A spraying drone carries 10 L of pesticide mix low between its skids, with its batteries on top of the container.

Datum: the ground under the aircraft's centre, x forward, z up, in mm.

- Crossbars at z = 266 leave 286 between them. Four mounting pads, 28 wide, from z = 227 to 292 at x = ±59, need flat walls at y = ±135.
- Battery plate: 196 x 156, centred at x = 14, z = 283, with a tongue up to 44 wide back to x = -120, and M5 fixings at x = -109 and 104. A 25 mm strap passes under it from x = -55 to 58.
- Strap loops: M3 at (±18, ±108), z = 302.
- Pump below: M3 at (25 ±41, ±29), z = 147.
- Leads to the pump and flow meter: a 9 mm sleeve runs down between the tank and the right crossbar, centred at x = 33, y = -138.
- Filler neck: 92 mm hole at x = 224, z = 292.
- Outlet boss: 35 mm hole at x = 155, at the lowest point.
- No fixing may open a leak.
- Load: 14 kg at 3 g. Vented.
- 1,000 a year.

Rotation moulding suits a closed, awkward hollow at 1,000 a year: the tool is simple and there is no core to withdraw. HDPE stands pesticides and can be welded, so neck, boss and pads can be added. The wall is 3 mm.

The body is 278 mm wide, which passes between the crossbars. Its top is sunk into a bay, 164 mm wide at the floor, whose sides rise 19 mm and limit how far the batteries can slide sideways. A shallow channel leaves the strap its way underneath.

A rounded prow carries the filler forward. The sump reaches 10 mm below the main floor, so the last liquid collects at the outlet.

Ten blind pockets take the threaded inserts. They are formed on pins in the mould, and the wall closes round each, so no screw reaches the liquid. Only the 92 mm and 35 mm holes are cut afterwards.

The model, in FreeCAD:

```python
"""Tank."""

import FreeCAD as App
import Part
from FreeCAD import Vector

INSERT_D, INSERT_L, INSERT_ROOM = {3: 4, 5: 6}, {3: 6, 5: 10}, 1.5  # brass heat-set inserts, and the room behind them
SKID_D = 16
BAR_Y = 151
TANK_WALL, TANK_EDGE_R = 3, 9
TANK_BOTTOM, TANK_DECK, TANK_RIM, TANK_BELT, TANK_HALF = 147, 283, 302, 245, 139  # 10 L leave 5 % of air, all of it open to the cap's vent
TANK_SIDE = [(-123, TANK_RIM), (-161, 238), (-84, TANK_BOTTOM), (116, TANK_BOTTOM), (168, 174), (168, 280), (142, TANK_RIM)]
TANK_PLAN = [(-175, 98), (-118, TANK_HALF), (122, TANK_HALF), (180, 92)]
TANK_SECTION = [(TANK_HALF - 3, TANK_RIM), (TANK_HALF, TANK_BELT), (128, 174), (50, TANK_BOTTOM)]
RECESS_X, RECESS_HALF, RIM_FROM, STEP_Z = 115, 82, -86, 293
FILLER_X, FILLER_DECK, NOSE_R = 224, 292, 59
NECK_HOLE_D = 92
SUMP_X, SUMP_R, SUMP_Z = 155, 38, 137
BOSS_D = 35
TANK_CLAMP_X, TANK_PAD_Y = 59, BAR_Y - SKID_D / 2
TANK_PAD_W = 28
TANK_PAD_T = 8
TANK_SEAT_Y = TANK_PAD_Y - TANK_PAD_T
KNOB_X = (-109, 104)
STRAP_W = 25
STRAP_SLOTS = (-55, 58)
LOOP_Y, LOOP_SCREW_X = 108, 18
PUMP_X = 25
PUMP_PADS = [(x, y) for x in (-41, 41) for y in (-29, 29)]
UP = Vector(0, 0, 1)
FLIP = App.Rotation(Vector(1, 0, 0), 180)


def outline(points, grow):
    """The corners of a convex polygon, grown by so much with sharp corners."""
    area = sum(a[0] * b[1] - a[1] * b[0] for a, b in zip(points, [*points[1:], points[0]]))
    corners = [Vector(x, y, 0) for x, y in (points if area > 0 else points[::-1])]
    grown = []
    for i, corner in enumerate(corners):
        before = corner - corners[i - 1]
        after = corners[(i + 1) % len(corners)] - corner
        n1 = Vector(before.y, -before.x, 0).normalize()
        n2 = Vector(after.y, -after.x, 0).normalize()
        moved = corner + (n1 + n2) * (grow / (1 + n1.dot(n2)))
        grown.append((moved.x, moved.y))
    return grown


def both_sides(points):
    """Half an outline (x, y), and its mirror image in y."""
    return [*points, *((x, -y) for x, y in reversed(points))]


def both_ways(points):
    """Half an outline (x, y), and its mirror image in x."""
    return [*points, *((-x, y) for x, y in reversed(points))]


SIDES = [0, 180]  # left, right
LOOP_SCREWS = [(x, y) for y in (-LOOP_Y, LOOP_Y) for x in (-LOOP_SCREW_X, LOOP_SCREW_X)]
TANK_INSERTS = {3: [*(App.Placement(Vector(PUMP_X + x, y, TANK_BOTTOM), FLIP) for x, y in PUMP_PADS),
                    *(App.Placement(Vector(x, y, TANK_RIM), App.Rotation()) for x, y in LOOP_SCREWS)],
                5: [App.Placement(Vector(x, 0, TANK_DECK), App.Rotation()) for x in KNOB_X]}  # z points out of the tank


def prism(corners, way):
    """A polygon, extruded."""
    return Part.Face(Part.makePolygon([*corners, corners[0]])).extrude(way)


def block(side, plan, section, grow):
    """What three outlines (xz, xy, yz) have in common, each grown by so much."""
    along_y = prism([Vector(x, -500, z) for x, z in outline(side, grow)], Vector(0, 1000, 0))
    along_z = prism([Vector(x, y, -500) for x, y in outline(plan, grow)], Vector(0, 0, 1000))
    along_x = prism([Vector(-500, y, z) for y, z in outline(section, grow)], Vector(1000, 0, 0))
    return along_y.common(along_z).common(along_x).removeSplitter().Solids[0]


def rounded_offset(solid, amount):
    """A solid grown by so much, round at its outer edges."""
    grown = Part.makeSolid(solid.makeOffsetShape(amount, 1e-4, inter=True, join=0))
    if not grown.isValid():
        grown.fix(1e-7, 1e-7, 1e-7)
    return grown


def rounded_block(side, plan, section, radius, grow):
    """Such a block with all its edges rounded."""
    return rounded_offset(block(side, plan, section, -radius), radius + grow)


def box_outline(a0, a1, b0, b1):
    return [(a0, b0), (a1, b0), (a1, b1), (a0, b1)]


def blended(a, b, radius):
    """Two solids in one, with a fillet where their skins meet."""
    whole = a.fuse(b).removeSplitter().Solids[0]
    meeting = []
    for e in whole.Edges:
        if e.Degenerated:
            continue
        middle = Part.Vertex(e.valueAt((e.FirstParameter + e.LastParameter) / 2))
        if all(middle.distToShape(s.Shells[0])[0] < 0.01 for s in (b, a)):
            meeting.append(e)
    return whole.makeFillet(radius, meeting).Solids[0]


def tank_nose(inset):
    """The round prow under the filler."""
    tip, top, keel = Vector(FILLER_X, 0, 274), Vector(FILLER_X - 1, 0, 300), Vector(163, 0, 212)
    (low_r, high_r), (low_l, high_l) = [[Vector(100, y, z) for z in (218, 300)] for y in (-23, 23)]
    faces = [
        (top, high_l, high_r),
        (keel, low_r, low_l),
        (low_l, low_r, high_r, high_l),
        (low_l, high_l, tip), (high_l, top, tip), (low_l, tip, keel),
        (tip, high_r, low_r), (tip, top, high_r), (keel, tip, low_r),
    ]
    shell = Part.makeShell([Part.Face(Part.makePolygon([*points, points[0]])) for points in faces])
    nose = rounded_offset(Part.makeSolid(shell), NOSE_R - inset)
    nose = nose.cut(Part.makeBox(400, 400, 100, Vector(0, -200, FILLER_DECK - inset))).Solids[0]
    deck = max(nose.Faces, key=lambda f: f.CenterOfMass.z)
    nose = nose.makeFillet(7 - inset, deck.Edges)
    return nose.cut(Part.makeBox(RECESS_X + 14, 200, 110, Vector(0, -100, 190))).Solids[0]


def tank_form(inset):
    """The closed tank as it leaves the mould, as a solid, inset under its skin."""
    wide, high = box_outline(-300, 300, -200, 200), TANK_RIM + 30
    form = block(TANK_SIDE, both_sides(TANK_PLAN), both_ways(TANK_SECTION), -TANK_EDGE_R)
    battery_bay = block([(-250, TANK_DECK), (RECESS_X, TANK_DECK), (RECESS_X + 21, high), (-250, high)], wide,
                        both_ways([(RECESS_HALF + 21, high), (RECESS_HALF, TANK_DECK)]), TANK_EDGE_R)
    rear_step = block([(-250, STEP_Z), (RIM_FROM - 14, STEP_Z), (RIM_FROM + 50, high), (-250, high)], wide,
                      box_outline(-190, 190, 0, 400), TANK_EDGE_R)
    form = form.cut([battery_bay, rear_step]).removeSplitter().Solids[0]
    form = rounded_offset(form, TANK_EDGE_R - inset)

    rear, front = STRAP_SLOTS
    strap_way = rounded_block([(rear - 10, TANK_DECK - 4), (front + 10, TANK_DECK - 4), (front + 40, TANK_DECK + 14), (rear - 40, TANK_DECK + 14)], wide,
                              both_ways([(STRAP_W / 2 + 33, TANK_DECK + 14), (STRAP_W / 2 + 3, TANK_DECK - 4)]), 2, inset)
    form = form.cut(strap_way)
    flute = rounded_block(box_outline(-100, 100, 190, high), both_ways([(52, TANK_HALF + 12), (36, TANK_HALF - 7)]),
                          box_outline(0, 200, 0, 400), 3, inset)
    seat = rounded_block(box_outline(-150, 150, 190, high), both_ways([(100, TANK_HALF + 12), (TANK_CLAMP_X + TANK_PAD_W / 2 + 2, TANK_SEAT_Y)]),
                         box_outline(0, 200, 0, 400), 3, inset)
    for side in SIDES:
        form = form.cut([s.rotated(Vector(), UP, side) for s in (seat, flute)])
    form = blended(form.Solids[0], tank_nose(inset), 2 + inset)

    sump = Part.makeCone(SUMP_R - inset, SUMP_R + 3 - inset, 70)
    sump = sump.makeFillet(6 - inset, [min(sump.Edges, key=lambda e: e.CenterOfMass.z)])
    sump = sump.rotated(Vector(), UP, 180).translated(Vector(SUMP_X, 0, SUMP_Z + inset))
    form = blended(form, sump, 2 + inset)

    for d, places in TANK_INSERTS.items():  # blind pockets on pins in the mould: the wall closes round them
        depth = INSERT_L[d] + INSERT_ROOM + inset
        pocket = Part.makeCylinder(INSERT_D[d] / 2 + inset, 2 * depth, Vector(0, 0, -depth))
        if inset:
            pocket = pocket.makeFillet(inset, [min(pocket.Edges, key=lambda e: e.CenterOfMass.z)])
        form = form.cut([pocket.transformed(at.toMatrix()) for at in places])
    return form.Solids[0]


tank = tank_form(0).cut(tank_form(TANK_WALL))
neck_hole = Part.makeCylinder(NECK_HOLE_D / 2, 4 * TANK_WALL, Vector(FILLER_X, 0, FILLER_DECK - 2 * TANK_WALL))
boss_hole = Part.makeCylinder(BOSS_D / 2, 4 * TANK_WALL, Vector(SUMP_X, 0, SUMP_Z - 2 * TANK_WALL))
tank = tank.cut([neck_hole, boss_hole])

result = tank
Part.show(result)
```
